This is the base of the drive that swings a welding gun. Datum: the swing axis in the front face; x across, y up. The arc is behind.

- Swing shaft: bearing 12 × 24 × 6, from 7 to 13 mm behind the face, removable by hand. Behind it goes a 12 × 22 × 5 seal. The gun's clamp turns from 20 mm behind.
- Drive pinion: bearing 8 × 16 × 5 at (−22.7, −15.0), held tight, rear face 4.5 mm behind; about 290 N.
- Gear case in front: 4 mm dowels at (−26, 21), (23.5, −16); M4 screws at (−36, 19), (21, 19), (12, −30).
- Cover: M3 at x −41 and 31, y −47 and 37.
- Mounting flange in front, x 42 to 89, y −35 to 15: M5 at x 48 and 83, y −28 and 8.
- Spatter guard on the top edge, y 43: M3 at x −30 and 40.
- Moment on the mounting: 10 N m.
- 300 a year.

Gear mesh depends on the distance between two bearings, 27.2 mm. Both seats and the dowel holes are therefore machined in one set-up, in one piece of 6061-T6.

The plate is 7 mm thick, which gives the M5 threads over one diameter and holds the pinion's bearing in a blind seat with 2 mm of metal behind it, closed to the arc. That seat is 0.01 mm tight. A 13 mm relief behind the bearing keeps its inner ring free.

The swing shaft needs more depth, so a 30 mm boss stands 12 mm out at the back. It holds the bearing in a sliding seat from the front and the seal from the back, with a 1 mm shoulder between, and ends 1 mm short of the gun's clamp.

The outline is 126 × 96 mm with a lobe to x 89 behind the flange, and a 6.5 mm radius where they meet. Screw threads run right through; the guard's two are 8 mm deep in the top edge.

CAD program (FreeCAD, mm):

```python
"""Weaver plate."""

import math
import FreeCAD as App
import Part
from FreeCAD import Vector

Y = Vector(0, 1, 0)
Z = Vector(0, 0, 1)
PITCH = {3: 0.5, 4: 0.7, 5: 0.8, 6: 1.0, 8: 1.25, 10: 1.5}
TAP_DRILL = {3: 2.5, 4: 3.3, 5: 4.2, 6: 5.0, 8: 6.8, 10: 8.5}
B6901 = (12, 24, 6, 15.8)
B688 = (8, 16, 5, 10.6)
LEAD_IN = 0.4
DRILL_POINT = 140
H7 = 0.01
PIN_PRESS = 0.02
M7 = 0.01
DOWEL_TIGHT = 4 - PIN_PRESS
POCKET_R = 6.5
WEAVER_X, WEAVER_Y, WEAVER_T = (-48, 78), (-53, 43), 7
FLANGE_X = (42, 89)
FLANGE_Y = (-35, 15)
FLANGE_SCREWS = [(x, y) for x in (48, 83) for y in (-28, 8)]
GUARD_SCREWS = (-30, 40)
COVER_SCREWS = [(x, y) for x in (-41, 31) for y in (-47, 37)]
BOSS_D, BOSS_H, SEAL, REAR_BEARING_Z = 30, 12, (22, 5), -13
SPUR_MODULE = 0.8
SPUR_TEETH = (17, 51)
SPUR_LINE = 90 + 17.5 * 360 / SPUR_TEETH[1]
SPUR_CENTRES = SPUR_MODULE * sum(SPUR_TEETH) / 2
WEAVE_MOTOR_AT = (SPUR_CENTRES * math.cos(math.radians(SPUR_LINE)), SPUR_CENTRES * math.sin(math.radians(SPUR_LINE)))
WCASE_SCREWS = [(-36, 19), (21, 19), (12, -30)]
WCASE_DOWELS = [(-26, 21), (23.5, -16)]
PINION_BEARING_Z = -4.5
PINION_RELIEF_D = 13
PINION_FLOAT = 0.5


def on(point, axis):
    """A place at point whose z runs along axis."""
    return App.Placement(Vector(*point), App.Rotation(Z, axis))


def level(spots, z):
    return [(x, y, z) for x, y in spots]


def span(xs, ys, radius):
    """A plate between two x and two y, its corners rounded."""
    box = Part.makeBox(xs[1] - xs[0], ys[1] - ys[0], WEAVER_T, Vector(xs[0], ys[0], -WEAVER_T))
    return box.makeFillet(radius, [e for e in box.Edges if e.BoundBox.ZLength > WEAVER_T / 2])


def hole(body, spots, out, *wall):
    """Cuts holes whose wall runs through (diameter, depth) points."""
    points = [Vector(0, 0, 0)] + [Vector(d / 2, 0, -depth) for d, depth in wall]
    if wall[-1][0]:
        points.append(Vector(0, 0, -wall[-1][1]))
    profile = Part.Face(Part.makePolygon(points + [points[0]]))
    tool = profile.revolve(Vector(0, 0, 0), Z, 360)
    for spot in spots:
        body = body.cut(tool.transformed(on(spot, out).toMatrix()))
    return body


def point_of(d):
    return d / 2 / math.tan(math.radians(DRILL_POINT / 2))


def tapped(body, spots, out, d, depth):
    """A blind thread, drilled two pitches deeper."""
    core, end = TAP_DRILL[d], depth + 2 * PITCH[d]
    return hole(body, spots, out, (d, 0), (d, depth), (core, depth), (core, end), (0, end + point_of(core)))


def threaded(body, spots, out, d, depth):
    """A thread right through."""
    return hole(body, spots, out, (d, 0), (d, depth))


def seat(body, spots, out, d, depth, *beyond):
    """A reamed or bored seat with its lead-in."""
    return hole(body, spots, out, (d + 2 * LEAD_IN, 0), (d, LEAD_IN), (d, depth), *beyond)


back = -WEAVER_T - BOSS_H
p = span(WEAVER_X, WEAVER_Y, 2).fuse(span(FLANGE_X, FLANGE_Y, 2)).removeSplitter()
p = p.makeFillet(POCKET_R, [
    e for e in p.Edges
    if e.BoundBox.ZLength > WEAVER_T / 2
    and abs(e.CenterOfMass.x - WEAVER_X[1]) < 0.01
    and FLANGE_Y[0] - 1 < e.CenterOfMass.y < FLANGE_Y[1] + 1
])
p = p.fuse(Part.makeCylinder(BOSS_D / 2, -back, Vector(0, 0, back))).removeSplitter()
p = seat(p, [(0, 0, 0)], Z, B6901[1] + H7, -REAR_BEARING_Z, (20, -REAR_BEARING_Z), (20, -back))
p = seat(p, [(*WEAVE_MOTOR_AT, 0)], Z, B688[1] - M7, -PINION_BEARING_Z, (PINION_RELIEF_D, -PINION_BEARING_Z), (PINION_RELIEF_D, PINION_FLOAT - PINION_BEARING_Z))
p = seat(p, [(0, 0, back)], -Z, *SEAL)
p = threaded(p, level(FLANGE_SCREWS, 0), Z, 5, WEAVER_T)
p = threaded(p, level(COVER_SCREWS, 0), Z, 3, WEAVER_T)
p = threaded(p, level(WCASE_SCREWS, 0), Z, 4, WEAVER_T)
p = seat(p, level(WCASE_DOWELS, 0), Z, DOWEL_TIGHT, WEAVER_T)
p = tapped(p, [(x, WEAVER_Y[1], -WEAVER_T / 2) for x in GUARD_SCREWS], Y, 3, 8)

result = p.removeSplitter()
Part.show(result)
```
